- Ties a robot base's two side plates together in front, and carries the controller board and the hand controls.
- Datum: x from the centre line, y forward from midway between the side screws, z from the floor.
- Side plates: inner faces at x ±127.5; M4 screws from outside at y ±28, z 84.
- Track idlers: 24 mm clamps on the side plates' inner faces, their screws reaching in to x ±116; centres at z 81, adjustable from y 57 to 67.
- Board: 130 x 110 mm, centred at y 7, on 10 mm standoffs; M3 holes 120 x 90 mm apart. Sockets at its front edge, x -28, 28 and 47, are used from outside. Its lid reaches x ±70, 25 mm above the board.
- Rocker switch: opening 28.5 x 22 mm, sheet 0.8 to 3 mm.
- Stop button: 16 mm thread, 30 mm head standing 27 mm forward; it must stay behind the track noses at y 94.
- Free height: z 55 to 113.
- 500 a year, dry use.

One folded sheet can be both tie and control panel, which saves a bracket and its screws. I cut it from 2.5 mm 5052, within the switch's 3 mm limit.

The tray's underside lies at z 64, so even the screw heads below it stay at 61. Both ends fold up 29 mm against the side plates, with 5.4 mm holes for clinch nuts, so the side screws need no spanner inside.

In front, a shelf 216 mm wide runs on to y 65 and folds up into a panel 38.5 mm high. There the stop button's head ends at y 92, behind the track noses. The panel stands 0.5 mm ahead of the board, and three 14 mm square windows open onto the sockets.

Switch and stop button sit at x 87 and -87, outside the board's lid, so their bodies have free depth behind the panel. The switch opening is 0.2 mm longer than nominal, which the switch's snap wedges take up.

The model, in CadQuery:

```python
"""Front cross member. Its underside is on z = 0, 64 above the floor, and y = 0 is midway between its side screws.
REAR_Y, FRONT_Y, SHELF_FROM, PANEL_Y and BOARD_Y count from the robot's middle."""

import cadquery as cq

M3_HOLE = 3.4
CLINCH_HOLE = 5.4  # for a self-clinching nut M4
SHEET_T = 2.5  # deck and cross members
SIDE_T = 3
FRAME_X = 130.5  # outer faces of the side plates
INNER_X = FRAME_X - SIDE_T
MEMBER_W, MEMBER_Z, MEMBER_H = 80, 64, 29
MEMBER_SCREW_Y, MEMBER_SCREW_Z, MEMBER_CORNER = 28, 84, 4
REAR_Y = -122
FRONT_Y = 2 * MEMBER_SCREW_Y - REAR_Y  # shares a hole with the rear one, since one side plate serves both sides
MEMBER_TOP = MEMBER_Z + SHEET_T
SHELF_W, SHELF_FROM, PANEL_Y = 216, 127, 243  # the front cross member runs on as a shelf, which is folded up into the control panel
BOARD_W = 110
BOARD_T = 1.6
BOARD_HOLES = [(x, y) for x in (-60, 60) for y in (-45, 45)]
STANDOFF_L = 10
LID_POST_L = 25
BOARD_Y, BOARD_Z = PANEL_Y - SHEET_T - 0.5 - BOARD_W / 2, MEMBER_TOP + STANDOFF_L
BOARD_TOP = BOARD_Z + BOARD_T
LID_Z = BOARD_TOP + LID_POST_L
SERIAL_X, OUTLET_X, JACK_X = -28, 28, 47  # on the front edge, behind windows in the panel
PANEL_TOP, PANEL_WINDOW, WINDOW_Z = LID_Z - 0.6, 14, BOARD_TOP + 6
CONTROL_X, CONTROL_Z = 87, 85  # main switch on the right, stop button on the left
SWITCH_CUT_L = 28.5  # cut-out length
SWITCH_CUT_W = 22  # cut-out width
STOP_HOLE = 16.2
SIDES = (-1, 1)  # left, right


def controller_openings():
    return (
        cq.Workplane("XY")
        .pushPoints([(x, y + BOARD_Y - FRONT_Y) for x, y in BOARD_HOLES])
        .circle(M3_HOLE / 2)
        .extrude(SHEET_T)
    )


def panel_openings(front):
    """Through the panel whose outer face is at y = front."""
    return (
        cq.Workplane("XZ", origin=(0, front, 0))
        .pushPoints([(x, WINDOW_Z - MEMBER_Z) for x in (SERIAL_X, OUTLET_X, JACK_X)])
        .rect(PANEL_WINDOW, PANEL_WINDOW)
        .extrude(SHEET_T)
        .edges("|Y")
        .fillet(1.5)
        .pushPoints([(CONTROL_X, CONTROL_Z - MEMBER_Z)])
        .rect(SWITCH_CUT_L + 0.2, SWITCH_CUT_W)  # the rocker switch snaps in; its wedges take the 0.2
        .extrude(SHEET_T)
        .pushPoints([(-CONTROL_X, CONTROL_Z - MEMBER_Z)])
        .circle(STOP_HOLE / 2)
        .extrude(SHEET_T)
    )


def fold(plane, rear, front, height, thickness):
    """The section of a sheet that lies on the first axis from rear to front and has its front end folded up, at a radius of its thickness."""
    bend = front - 2 * thickness
    return (
        cq.Workplane(plane)
        .moveTo(rear, 0)
        .lineTo(bend, 0)
        .tangentArcPoint((front, 2 * thickness), relative=False)
        .lineTo(front, height)
        .lineTo(front - thickness, height)
        .lineTo(front - thickness, 2 * thickness)
        .tangentArcPoint((bend, thickness), relative=False)
        .lineTo(rear, thickness)
        .close()
    )


def cross_member():
    """A tray between the side plates, its underside on z = 0 and its ends folded up"""
    screw_holes = (
        cq.Workplane("YZ")
        .pushPoints([(s * MEMBER_SCREW_Y, MEMBER_SCREW_Z - MEMBER_Z) for s in SIDES])
        .circle(CLINCH_HOLE / 2)
        .extrude(FRAME_X, both=True)
    )
    return (
        fold("XZ", 0, INNER_X, MEMBER_H, SHEET_T)
        .extrude(MEMBER_W / 2, both=True)
        .mirror("YZ", union=True)
        .edges("|X and >Z")
        .fillet(MEMBER_CORNER)
        .cut(screw_holes)
    )


rear, front, height = SHELF_FROM - FRONT_Y, PANEL_Y - FRONT_Y, PANEL_TOP - MEMBER_Z
result = (
    fold("YZ", rear, front, height, SHEET_T)  # shelf and panel
    .extrude(SHELF_W / 2, both=True)
    .edges("(|Y and >Z) or (|Z and <Y)")
    .fillet(MEMBER_CORNER)
    .cut(panel_openings(front))
    .union(cross_member())
    .cut(controller_openings())
)
```
